Customers bolt their own servo to this piece, which ties it to a gearbox's input housing. Zero is the motor's face: a 60 mm flange with a 50 mm pilot and four M5 screws on a 70 mm circle. The input housing, also 60 mm square, begins at 21.5 mm; it has a 48.98 mm pilot that comes 4.5 mm towards the motor, and four M4 threads on 51 × 31 mm, 9 mm deep. Between them a 39 mm clamp ring turns from 6.5 to 16.5 mm. Its M4 cap screw lies across the shaft at 11.5 mm, 14 mm off the axis, and must be tightened with the motor in place. The motor's reaction is 2.4 N m at most. Make 800 a year.

Motor and input shaft share one line, so the two pilots matter most. The 50 mm motor pilot, 7 mm deep, and the 49 mm bore behind it are milled in one set-up. The bore also leaves 5 mm round the clamp ring.

An 8.5 mm hole in one side, 14 mm off the axis, lets the key in and passes the screw's 7 mm head if it has to be changed.

The M5 threads are 10 mm deep. The four M4 screws that hold the adapter must lie below the motor's face. Their 8 mm counterbores go 8.5 mm deep, from where 20 mm screws reach 7 mm into the threads. At 51 mm apart in a 60 mm square they leave only 0.5 mm of wall at the sides, which carries no load.

6061-T6 from square bar is ample for 2.4 N m. It is anodised, then the motor face, the pilot and the 49 mm bore are skimmed bare in one set-up, so that they keep their size and the two diameters stay in line.

The part in FreeCAD (millimetres):

```python
"""Motor adapter. The motor's face, the brief's zero, is at z = -39 here; +Z points to the input housing."""

import math
import FreeCAD as App
import Part
from FreeCAD import Vector

Z_MOTOR = -39
EDGE = 0.3  # broken edges
LEAD = 0.5  # lead-in chamfers
THREADS = {2.5: (0.45, 2.05), 3: (0.5, 2.5), 4: (0.7, 3.3), 5: (0.8, 4.2)}  # size: pitch, tap drill
SCREW_CLEAR, SCREW_SINK = 4.5, 8
DRILL_POINT = 118
BLOCK, BLOCK_R = 60, 5
Z_JOINT = -17.5
CHAMBER_D = 49
MOTOR_PILOT_D, MOTOR_PILOT_DEPTH = 50, 7
MOTOR_PCD, MOTOR_THREAD = 70, 5
MOTOR_THREAD_DEPTH = 10
ADAPTER_L = Z_JOINT - Z_MOTOR
ADAPTER_SCREW_X, ADAPTER_SCREW_Y, ADAPTER_SINK_DEPTH = 51, 31, 8.5
ACCESS_D = 8.5
Z_HUB = -32.5
RING_W = 10
CLAMP_OFFSET = 14
Z_CLAMP = Z_HUB + RING_W / 2


def turned(points):
    """A solid turned about Z from a half section through points (radius, z)."""
    corners = [Vector(r, 0, z) for r, z in points]
    section = Part.Face(Part.makePolygon(corners + corners[:1]))
    return section.revolve(Vector(0, 0, 0), Vector(0, 0, 1), 360)


def point_length(d):
    return d / 2 / math.tan(math.radians(DRILL_POINT / 2))


def drill_depth(size, thread_depth):
    """Full depth of the tap drill under a blind thread."""
    return thread_depth + 3 * THREADS[size][0]


def blind_hole(d, depth, drill, drilled, flat=False, mouth=EDGE):
    """A tapped or reamed hole down from z = 0: chamfered mouth, d to depth, and the drilled hole under it."""
    tip = drilled + (0 if flat else point_length(drill))
    return turned([(0, 0), (d / 2 + mouth, 0), (d / 2, -mouth), (d / 2, -depth), (drill / 2, -depth), (drill / 2, -drilled), (0, -tip)])


def tapped_hole(size, depth):
    return blind_hole(size, depth, THREADS[size][1], drill_depth(size, depth))


pilot, chamber, floor = MOTOR_PILOT_D / 2, CHAMBER_D / 2, Z_MOTOR + MOTOR_PILOT_DEPTH
adapter = Part.makeBox(BLOCK, BLOCK, ADAPTER_L, Vector(-BLOCK / 2, -BLOCK / 2, Z_MOTOR))
adapter = adapter.makeFillet(BLOCK_R, [e for e in adapter.Edges if e.BoundBox.ZLength > 1])
adapter = adapter.makeChamfer(EDGE, [e for e in adapter.Edges if e.BoundBox.ZLength < 1])
adapter = adapter.cut(turned([(0, Z_MOTOR), (pilot + EDGE, Z_MOTOR), (pilot, Z_MOTOR + EDGE), (pilot, floor), (chamber, floor), (chamber, Z_JOINT - LEAD), (chamber + LEAD, Z_JOINT), (0, Z_JOINT)]))

motor_hole = tapped_hole(MOTOR_THREAD, MOTOR_THREAD_DEPTH).rotated(Vector(0, 0, 0), Vector(1, 0, 0), 180)
for angle in (45, 135, 225, 315):
    a = math.radians(angle)
    adapter = adapter.cut(motor_hole.translated(Vector(MOTOR_PCD / 2 * math.cos(a), MOTOR_PCD / 2 * math.sin(a), Z_MOTOR)))

sink = SCREW_SINK / 2 + EDGE
for x in (-ADAPTER_SCREW_X / 2, ADAPTER_SCREW_X / 2):
    for y in (-ADAPTER_SCREW_Y / 2, ADAPTER_SCREW_Y / 2):
        mouth = Vector(x, y, Z_MOTOR)
        adapter = adapter.cut(Part.makeCylinder(SCREW_CLEAR / 2, ADAPTER_L, mouth))
        adapter = adapter.cut(Part.makeCylinder(SCREW_SINK / 2, ADAPTER_SINK_DEPTH, mouth))
        adapter = adapter.cut(Part.makeCone(sink, 0, sink, mouth))  # these chamfers nick the flange's edge

# The key reaches the clamp screw through this hole
mouth = Vector(-CLAMP_OFFSET, -BLOCK / 2, Z_CLAMP)
sink = ACCESS_D / 2 + EDGE
adapter = adapter.cut(Part.makeCylinder(ACCESS_D / 2, BLOCK / 2, mouth, Vector(0, 1, 0)))
adapter = adapter.cut(Part.makeCone(sink, 0, sink, mouth, Vector(0, 1, 0)))

result = adapter
Part.show(result)
```
